First link of a wafer robot's arm, with a belt drive inside. Datum: underside and elbow axis, x toward the shoulder; mm.

- Shoulder, x = 120: shaft flange 45 diameter, face at 31.5, pilot 16, four M3 on 30, dowel at radius 15. A 53 column enters from below. A cap 60 across and 6.5 thick closes the top, with a 42 spigot.
- Elbow: post flange 56 diameter, face at 13, four M3 at radius 23 (70°, 140°, 220°, 290°). A 28 hub leaves upward.
- Belt: 9 wide, middle at 20.3, round 52 and 26 teeth of 3 mm pitch. A 29 idler presses on it at x 45, about 15 aside; its upper face is at 26.3.
- A 4 mm tube runs from shoulder to elbow.
- A second link sweeps past at 48.5.
- The belt must be reachable from below.
- Loads: 3.4 N m bending, 101 N belt pull.
- 200 a year.

Belt and tube need a closed channel that a fitter can open, so the link is a trough, open below for a cover. It is 192 x 72 x 45 mm, milled from 6061-T6 flat bar in two set-ups, with walls of 3 mm and a roof of 5 mm.

The cavity is cut in levels, and three of the ceilings are seats: 13 mm for the elbow post, 26.3 mm for the idler's boss, 31.5 mm for the shoulder's flange. That flange bolts to a deck 3 mm thick, reached from above through a 42 mm well.

Near the elbow the metal stays solid except for the post's seat and the belt's corridor, which widens from 34 to 48 mm as the belt does. This stiffens the end that holds the next joint.

The cap lies in a recess 4 mm deep. It then ends at 47.5 mm, 1 mm below the passing link; on the flat top it would reach 51.5 and collide. The cover's seat is 3.5 mm deep, so screw heads stay inside.

The part in CadQuery (millimetres):

```python
"""Lower link."""

import math
import cadquery as cq

LINK = 120
BREAK = 0.5  # chamfer on milled edges
FIT = 0.04  # clearance of a spigot, off the shaft
DOWEL_D = 3
DOWEL_FREE = DOWEL_D + 0.02
PITCH = {2: 0.4, 2.5: 0.45, 3: 0.5, 4: 0.7, 5: 0.8}
CLEAR = {2: 2.4, 2.5: 2.9, 3: 3.4, 4: 4.5, 5: 5.5}
RUN_OUT = 3  # pitches of drilled hole under a blind thread
COVER_SEAT = 3.5  # covers lie so deep that their screw heads stay inside


def polar(r, angle, about=(0, 0)):
    return about[0] + r * math.cos(math.radians(angle)), about[1] + r * math.sin(math.radians(angle))


def direction(a, b):
    """The direction from a to b."""
    return math.degrees(math.atan2(b[1] - a[1], b[0] - a[0]))


def bolt_circle(d, count, start=0, about=(0, 0)):
    return [polar(d / 2, start + 360 * k / count, about) for k in range(count)]


def height(steps, count=None):
    """Length of the first count steps of a turned piece."""
    return sum(step[-1] for step in steps[:count])


TOOTH = {2: dict(line=0.254, back=0.38, tooth=((0.72, 0), (0.58, 0.2), (0.45, 0.52), (0.2, 0.71)), groove=1.2, sunk=0.17, mouth=1, tip=0.15),
         3: dict(line=0.381, back=0.88, tooth=((1.05, 0), (0.89, 0.25), (0.77, 0.65), (0.5, 0.98), (0.17, 1.12)), groove=1.8, sunk=0.25, mouth=3.175 / 2, tip=0.25)}
BLANK = 2.4  # with no form hob, the 3GT grooves are drilled in a blank so much over the tips, then rim and mouths are milled
FINE, COARSE = 2, 3
WHEEL_TEETH = 52
ELBOW_TEETH = 26
ARM_BELT = 363
IDLER_D = 26
IDLER_W = 12
IDLER_X = 45


def pitch_radius(teeth, pitch=FINE):
    return teeth * pitch / (2 * math.pi)


def tip_diameter(teeth, pitch=FINE):
    return 2 * (pitch_radius(teeth, pitch) - TOOTH[pitch]["line"])


def blank_diameter(teeth):
    return round(tip_diameter(teeth, COARSE) + BLANK, 1)


def belt_legs(wheels):
    """Wraps and runs of a belt, anticlockwise round wheels (x, y, pitch radius); an idler on its back has a negative radius."""
    runs = []
    for (x0, y0, r0), (x1, y1, r1) in zip(wheels, wheels[1:] + wheels[:1]):
        span = math.hypot(x1 - x0, y1 - y0)
        lean = math.asin((r0 - r1) / span)
        runs.append((math.atan2(y1 - y0, x1 - x0) + lean, span * math.cos(lean)))
    legs = []
    for k, (x, y, r) in enumerate(wheels):
        come, (leave, run) = runs[k - 1][0], runs[k]
        legs.append((x, y, r, come, abs(r) * (math.copysign(1, r) * (leave - come) % math.tau), run))
    return legs


def fit_belt(length, wheels_at, tight, slack):
    """The setting, between tight and slack, at which a belt of that length just fits its wheels."""
    for _ in range(40):
        middle = (tight + slack) / 2
        if sum(wrap + run for *_, wrap, run in belt_legs(wheels_at(middle))) > length:
            tight = middle
        else:
            slack = middle
    return round(middle, 2)


def arm_wheels(idler_y):
    return [(LINK, 0, pitch_radius(WHEEL_TEETH, COARSE)), (0, 0, pitch_radius(ELBOW_TEETH, COARSE)), (IDLER_X, idler_y, -IDLER_D / 2 - TOOTH[COARSE]["back"])]


IDLER_Y = fit_belt(ARM_BELT, arm_wheels, -8, -27)
NECK = 1.1  # beside a pulley, for the drill to run out; the shoulder behind it is the belt's flange
DISC_T = 0.76
F6802 = (15, 24, 5, 17.9, 26)
F6800 = (10, 19, 5, 12.9, 21)
BEARING_FLANGE = 1
LARGE_NUT, SMALL_NUT = (12, 1, 18, 6), (8, 0.75, 13, 4)  # ISO 4035: thread, pitch, across flats, height
LARGE_WAVE, SMALL_WAVE = (15.2, 22, 0.25, 0.9), (10.2, 16, 0.2, 0.8)
CYLINDER_D = 6
COLUMN_D = 53
CARRIAGE_Z = 90
CARRIAGE_T = 8
CARRIAGE_TOP = CARRIAGE_Z + CARRIAGE_T
LARGE_RING, SMALL_RING = ([(17.8, 0.8), (LARGE_WAVE[1], 1.2)], [(15.1, 2)]), ([(12.8, 0.5), (SMALL_WAVE[1], 0.7)], [(10.1, 1.2)])
LARGE_PRELOAD, SMALL_PRELOAD = (height(ring[0]) + wave[3] for ring, wave in ((LARGE_RING, LARGE_WAVE), (SMALL_RING, SMALL_WAVE)))
COLUMN_Z, COLUMN_SPIGOT, ARM_FACE = 95, 32, 10.2
COLUMN = [(COLUMN_SPIGOT - FIT, CARRIAGE_TOP - COLUMN_Z), (COLUMN_D, 77.2), (46.2, NECK), (blank_diameter(WHEEL_TEETH), ARM_FACE)], [(F6802[1], 91.5)]
COLUMN_TOP = COLUMN_Z + height(COLUMN[0])
SHAFT_Z = 68
SHAFT_PILOT = 16
SHAFT_SEAT = height(COLUMN[0]) + 2 * BEARING_FLANGE + LARGE_PRELOAD
SHAFT_STUB = COLUMN_TOP + BEARING_FLANGE - SHAFT_SEAT - SHAFT_Z
PLUG_SEAT = (12, 7.5)
SHOULDER_SHAFT = ([(LARGE_NUT[0], SHAFT_STUB), (F6802[0], SHAFT_SEAT), (17.8, 0.5), (45, 4.5), (SHAFT_PILOT - FIT, 2.5)],
                  [(CYLINDER_D, 40), (CYLINDER_D - 0.2, 15), (7.5, 64.5), PLUG_SEAT])
DECK_Z = SHAFT_Z + height(SHOULDER_SHAFT[0], 4)
FLANGE_SCREWS, DOWEL_AT = bolt_circle(30, 4, 45), (0, 15)
LINK_W = 72
LOWER_Z = 161
LOWER_H = 45
CAP_D = 60
CAP_SUNK = 4
CAP_SCREWS = bolt_circle(49, 4, 45)
CAP_SPIGOT = 42
CAP_RECESS = CAP_D + 0.4
LINK_WALL = 3
LINK_RIM = 1.5
LINK_CORNER = 5
LOWER_ROOF = 5
CORRIDOR_R, CAVITY_X, CHANNEL_W, CHANNEL_X, DECK_T = (17, 24), 28, 11, 14, 3  # the corridor flares as the belt does
COVER_SCREW_R = 31.3
WALL_SCREWS = [(92, COVER_SCREW_R), (92, -COVER_SCREW_R), (LINK + COVER_SCREW_R, 0)]
UPPER_COVER_SCREWS = [(24.5, COVER_SCREW_R), (24.5, -COVER_SCREW_R)] + WALL_SCREWS
LOWER_COVER_SCREWS = [(-COVER_SCREW_R, 0)] + UPPER_COVER_SCREWS
COVER_BOSS, COVER_THREAD, IDLER_BOSS, IDLER_THREAD = 7, 6, 20, 8.5
ELBOW_FLANGE, ELBOW_R, ELBOW_ANGLES, ELBOW_THREAD, HUB_D, HUB_HOLE = 56, 23, (70, 140, 220, 290), 7.5, 28, 29.5
ELBOW_SCREWS = [polar(ELBOW_R, a) for a in ELBOW_ANGLES]
LOWER_BELT_Z = 181.3
ECCENTRICITY = 2.3
ECCENTRIC_ANGLE = 15
IDLER_SCREW = polar(ECCENTRICITY, ECCENTRIC_ANGLE, (IDLER_X, IDLER_Y))
POST_Z = 165
ARM_STUB = 16
HUB_RECESS = (22, 1.5)
ELBOW_HUB = [(blank_diameter(ELBOW_TEETH), ARM_FACE), (21.4, NECK), (HUB_D, 23.9), (ELBOW_FLANGE - FIT, 5.5)], [(F6800[1], 39.2), HUB_RECESS]
POST_SEAT = 2 * BEARING_FLANGE + DISC_T + height(ELBOW_HUB[1], 1) + SMALL_PRELOAD
ELBOW_POST = [(ELBOW_FLANGE - FIT, 9), (12.8, 0.5), (F6800[0], POST_SEAT), (SMALL_NUT[0], ARM_STUB)], []
LOWER_FLANGE_Z, LOWER_IDLER_Z, LOWER_DECK = POST_Z + height(ELBOW_POST[0], 1) - LOWER_Z, LOWER_BELT_Z + IDLER_W / 2 - LOWER_Z, DECK_Z - LOWER_Z


def drilled(points, z, d, depth):
    """Holes from a face at height z; a negative depth goes down."""
    return cq.Workplane(origin=(0, 0, z)).pushPoints(points).circle(d / 2).extrude(depth)


def tapped(points, z, d, depth):
    """Blind threads up from height z, with the drilled holes above them."""
    return drilled(points, z, d - PITCH[d], depth + RUN_OUT * PITCH[d]).union(drilled(points, z, d, depth))


def seat(point, z, d, depth, edge=BREAK):
    """A bore with its lead-in."""
    lead_in = cq.Solid.makeCone(d / 2 + edge, d / 2, edge, cq.Vector(*point, z), cq.Vector(0, 0, math.copysign(1, depth)))
    return drilled([point], z, d, depth).union(cq.Workplane(obj=lead_in))


def hull(a, ra, b, rb):
    """Two circles and the tangents between them."""
    way = direction(a, b)
    lean = math.degrees(math.acos((ra - rb) / math.dist(a, b)))
    return (
        cq.Workplane()
        .moveTo(*polar(ra, way + lean, a))
        .threePointArc(polar(ra, way + 180, a), polar(ra, way - lean, a))
        .lineTo(*polar(rb, way - lean, b))
        .threePointArc(polar(rb, way, b), polar(rb, way + lean, b))
        .close()
    )


def link_shape(inset=0):
    width = LINK_W - 2 * inset
    return cq.Workplane().center(LINK / 2, 0).slot2D(LINK + width, width)


def link_cavity(ceiling, flange=False, idler=False, deck=False, channel=None):
    """One level of a link's cavity, with what is open and what stands at that level."""
    plan = (
        link_shape(LINK_WALL).extrude(-1)
        .cut(cq.Workplane().center(CAVITY_X - LINK / 2, 0).rect(LINK, LINK_W).extrude(-1))
        .union(hull((0, 0), CORRIDOR_R[0], (LINK / 2, 0), CORRIDOR_R[1]).extrude(-1))
    )
    if flange:
        plan = plan.union(cq.Workplane().circle(ELBOW_FLANGE / 2).extrude(-1))
    if deck:
        plan = plan.cut(cq.Workplane().center(LINK - CAP_D / 2 - LINK_WALL + LINK / 2, 0).rect(LINK, LINK_W).extrude(-1))
    for x, y in WALL_SCREWS:
        outward = math.copysign(90, y) if y else 0
        boss = cq.Workplane().center(*polar(LINK_WALL, outward, (x, y))).slot2D(2 * LINK_WALL + COVER_BOSS, COVER_BOSS, outward)
        plan = plan.cut(boss.extrude(-1))
    if idler:
        boss = cq.Workplane().center(*polar(LINK_W / 4, -90, IDLER_SCREW)).slot2D(LINK_W / 2 + IDLER_BOSS, IDLER_BOSS, 90)
        plan = plan.cut(boss.extrude(-1))
    if channel:  # the vacuum tube's way from under a cap
        plan = plan.union(hull((channel[0], 0), CHANNEL_W / 2, (channel[1], 0), CHANNEL_W / 2).extrude(-1))
    outline = plan.faces(">Z").val().outerWire()
    outline = outline.offset2D(-LINK_CORNER)[0].offset2D(LINK_CORNER)[0]
    return cq.Workplane(obj=cq.Solid.extrudeLinear(outline, [], cq.Vector(0, 0, ceiling)))


def lower_levels():
    """The cavity from the cover's seat upward, each level up to its ceiling."""
    return [link_cavity(LOWER_FLANGE_Z, flange=True), link_cavity(LOWER_IDLER_Z), link_cavity(LOWER_DECK, idler=True),
            link_cavity(LOWER_H - LOWER_ROOF, idler=True, deck=True, channel=(LINK / 2, LINK - CHANNEL_X - CHANNEL_W / 2))]


def at_far_joint(points):
    return [(LINK - x, -y) for x, y in points]


# the outside, the cover's seat and the cavity
link = link_shape().extrude(LOWER_H).faces("<Z or >Z").edges().chamfer(BREAK)
link = link.cut(link_shape(LINK_RIM).extrude(COVER_SEAT))
for level in lower_levels():
    link = link.cut(level)

# the threads for cover, elbow flange and idler
link = (
    link.cut(tapped(LOWER_COVER_SCREWS, COVER_SEAT, 2.5, COVER_THREAD))
    .cut(tapped(ELBOW_SCREWS, LOWER_FLANGE_Z, 3, ELBOW_THREAD))
    .cut(tapped([IDLER_SCREW], LOWER_IDLER_Z, 3, IDLER_THREAD))
)

recess = LOWER_H - CAP_SUNK
link = (
    link.cut(seat((0, 0), LOWER_H, HUB_HOLE, -LOWER_ROOF))
    .cut(drilled([(LINK, 0)], LOWER_H, CAP_SPIGOT, -(LOWER_H - LOWER_DECK - DECK_T)))
    .cut(drilled([(LINK, 0)], LOWER_H, CAP_RECESS, -CAP_SUNK))
    .cut(seat((LINK, 0), LOWER_DECK, SHAFT_PILOT, DECK_T))
    .cut(drilled(at_far_joint(FLANGE_SCREWS), LOWER_DECK, CLEAR[3], DECK_T))
    .cut(drilled(at_far_joint([DOWEL_AT]), LOWER_DECK, DOWEL_FREE, DECK_T))
    .cut(drilled(at_far_joint(CAP_SCREWS), recess, 3, -(recess - LOWER_DECK)))
)

result = link
```
